A coreless motor in a steering servo turns at up to 30,700 rpm, stalls at 9.2 mN m, and needs a pinion on its knurled 1.5 mm shaft. Measured from the motor's mounting face, the motor's nose ends at 0.8 mm, the shaft at 2.6 mm, and a fixed roof lies at 2.8 mm; the mating aluminium wheel has 47 teeth of module 0.3 (20°, profile shift −0.4), its axis 8.4 mm away and its face from 1.55 to 2.35 mm. Motor and pinion are pushed together through a 4.03 mm hole at assembly, the teeth run in grease, and 10,000 sets are built each year.

The centre distance fixes the tooth count: 2×8.4/0.3 − 47 = 9 teeth. So few teeth would be badly undercut, and a profile shift of +0.4 thickens their roots and matches the wheel's −0.4. The tips come to 3.54 mm, which passes the 4.03 mm hole with about 0.25 a side.

At stall the teeth carry only 9.2/1.35 = 7 N, so hardened steel is not needed. Brass C360 is turned and hobbed from rod, and it yields over the shaft's knurl instead of cracking. That matters, because only 0.37 mm is left between bore and tooth roots.

The bore is 1.45 mm, 0.05 under the shaft, with a small lead-in at one end. The pinion is 1.6 mm long, from 1.0 to 2.6 mm above the motor face. That is twice the wheel's face: the extra length gives the press its grip and covers the wheel's end float.

The model, in build123d:

```python
"""Motor pinion. z = 0 is its end toward the motor, 1.0 mm above the motor's mounting face."""

import math
from build123d import *

LEAD_IN = 0.3
MESH_1 = (0.3, 9, 47)
PRESSURE_ANGLE, SHIFT, BACKLASH = 20, 0.4, 0.02
BREAK = 0.1
MOTOR_PINION_LENGTH = 1.6
MOTOR_PINION_BORE = 1.45
ON_BASE = (Align.CENTER, Align.CENTER, Align.MIN)


def polar(radius, angle):
    return radius * math.cos(angle), radius * math.sin(angle)


def turned(*corners):
    """Half the section of a round piece, as (radius, z) corners."""
    with BuildSketch(Plane.XZ) as section:
        Polygon(*corners, align=None)
    return section.sketch


def mouth(d, z, way, size=LEAD_IN):
    """Section of the lead-in of a bore that opens at z and runs up (1) or down (-1)."""
    return turned((0, z), (d / 2 + size, z), (d / 2 - size, z + 2 * way * size), (0, z + 2 * way * size))


def pinion_of(mesh):
    """Module, teeth and profile shift."""
    return mesh[0], mesh[1], SHIFT


def tip_d(module, teeth, shift):
    return module * (teeth + 2 + 2 * shift)


def root_d(module, teeth, shift):
    return module * (teeth - 2.5 + 2 * shift)


def half_tooth(r, module, teeth, shift, thinning=BACKLASH):
    """Half the angle that an involute tooth fills at radius r."""
    alpha = math.radians(PRESSURE_ANGLE)
    here = math.acos(min(1, module * teeth / 2 * math.cos(alpha) / r))
    thick = module * (math.pi / 2 + 2 * shift * math.tan(alpha)) - thinning
    return thick / (module * teeth) + math.tan(alpha) - alpha - math.tan(here) + here


def toothed(module, teeth, shift, thinning=BACKLASH):
    """Outline of a spur gear with round roots and a tooth on +X."""
    tip, root = tip_d(module, teeth, shift) / 2, root_d(module, teeth, shift) / 2
    radii = [tip - module * k / 2 for k in (4, 3, 2, 1, 0)]
    halves = [half_tooth(r, module, teeth, shift, thinning) for r in radii]
    pitch = 2 * math.pi / teeth
    with BuildSketch() as gear:
        with BuildLine():
            for k in range(teeth):
                rising = [polar(r, k * pitch - h) for r, h in zip(radii, halves)]
                falling = [polar(r, k * pitch + h) for r, h in zip(radii, halves)]
                Spline(*rising)
                ThreePointArc(rising[-1], polar(tip, k * pitch), falling[-1])
                Spline(*falling[::-1])
                ThreePointArc(falling[0], polar(root, (k + 0.5) * pitch), polar(radii[0], (k + 1) * pitch - halves[0]))
        make_face()
    return gear.sketch


with BuildPart() as pinion:
    extrude(toothed(*pinion_of(MESH_1)), MOTOR_PINION_LENGTH, dir=(0, 0, 1))
    Cylinder(MOTOR_PINION_BORE / 2, MOTOR_PINION_LENGTH, align=ON_BASE, mode=Mode.SUBTRACT)
    revolve(mouth(MOTOR_PINION_BORE, 0, 1, BREAK), Axis.Z, mode=Mode.SUBTRACT)

result = pinion.part
```
